Two upright 4 mm guide rods in a pipetting head are pressed into a block at their feet and need their free upper ends held parallel, 59 mm above that block. Taking the tip row's centre as datum, the rods stand 9 mm behind and 17 mm to either side, and end 5.5 mm above the underside of this piece; at the datum itself a push rod passes, 2 mm clear all round, inside a plain flanged bush, 14 mm outside and 16 over the flange, which this piece also holds. It mounts on a vertical plate with a 1 mm deep groove, 6.4 mm high, whose floor is 15.15 mm behind the datum, by M3 screws at 8 mm right and 24 mm left, 3.2 mm above the underside. An actuator's 9 mm sleeve runs down past it at 27 mm right; side loads are a few newtons, and the need is 25 a year.

What matters here is where the rods' two holes stand to each other and to the rear edge, so I mill the piece and ream them in one setting. The bush stays 2 mm clear of the push rod, so the place of its hole is less critical. The groove is 6.4 mm high, so 6.35 mm plate of 6061 fits it and takes its height from it; the rods set its place sideways. Rolled plate can be over size by more than the 0.05 mm of play, so I measure it first and, if need be, skim the top along the rear edge to 6.35 mm.

The rods' holes are 4.02 mm, a slip fit with a chamfer below, because the shelf is lowered over rods that are already pressed in at their feet. The rods fill 5.5 of its 6.35 mm. The bush's hole is 13.98 mm, for a press fit.

The right end stops 21.5 mm from the datum, which leaves 1 mm to the actuator's sleeve and still 2.5 mm of metal beside the rod. The left end has no such neighbour and runs to 30 mm, past the screw at 24.

Both M3 threads are cut in the rear edge, 7.6 mm deep. At 8 mm right, the drilled hole ends 2 mm clear of the bush's.

CAD program (FreeCAD, mm):

```python
"""Rod shelf."""

import FreeCAD as App
import Part
from FreeCAD import Vector

T6 = 6.35
PITCH = {2: 0.4, 2.5: 0.45, 3: 0.5, 4: 0.7, 6: 1, 8: 1}  # M8 is fine
TIGHT = 0.02
LEAD_IN = 0.3
UP = Vector(0, 0, 1)
DOWN = Vector(0, 0, -1)
AFT = Vector(1, 0, 0)
SIDES = (-1, 1)  # right, left
SADDLE_H = 43.5
WEB_X = 224
TIP_X = 160
SLIDE_BACK = WEB_X - SADDLE_H
SLIDE_FACE, GROOVE = SLIDE_BACK - T6, 1
SHELF_LEFT = 30
REACH = SLIDE_FACE + GROOVE - TIP_X  # from the tip row to the floor of the grooves
SHELF_FRONT = -15
ROD_D = 4
RODS = [(9, side * 17) for side in SIDES]
ROD_SHELF_Y = (-21.5, SHELF_LEFT)
ROD_SHELF_SCREWS = (-8, 24)
COLLAR = (12, 14, 16, 3, 20)


def bore(shape, points, out, d, depth, lead=0):
    inward = out * -1
    for point in points:
        shape = shape.cut(Part.makeCylinder(d / 2, depth, point, inward))
        if lead:
            shape = shape.cut(Part.makeCone(d / 2 + lead, d / 2, lead, point, inward))
    return shape


def tapped(shape, points, out, m, depth):
    shape = bore(shape, points, out, m, depth)
    return bore(shape, points, out, round(m - PITCH[m], 1), depth + 3 * PITCH[m])


def at_z(points, z):
    return [Vector(x, y, z) for x, y in points]


SHELF_SCREW_H = 3.2  # above a shelf's underside


def shelf(front, ys, thickness, screws):
    plate = Part.makeBox(REACH - front, ys[1] - ys[0], thickness, Vector(front, ys[0], 0))
    corners = [
        e for e in plate.Edges
        if abs(e.CenterOfMass.x - front) < 1e-4 and e.BoundBox.ZLength > thickness / 2
        and e.BoundBox.YLength < thickness / 2
    ]
    plate = plate.makeFillet(1, corners)
    return tapped(plate, [Vector(REACH, y, SHELF_SCREW_H) for y in screws], AFT, 3, 7.6)


plate = shelf(SHELF_FRONT, ROD_SHELF_Y, T6, ROD_SHELF_SCREWS)
plate = bore(plate, [Vector(0, 0, T6)], UP, COLLAR[1] - TIGHT, T6, LEAD_IN)
plate = bore(plate, at_z(RODS, 0), DOWN, ROD_D + TIGHT, T6, LEAD_IN)

result = plate
Part.show(result)
```
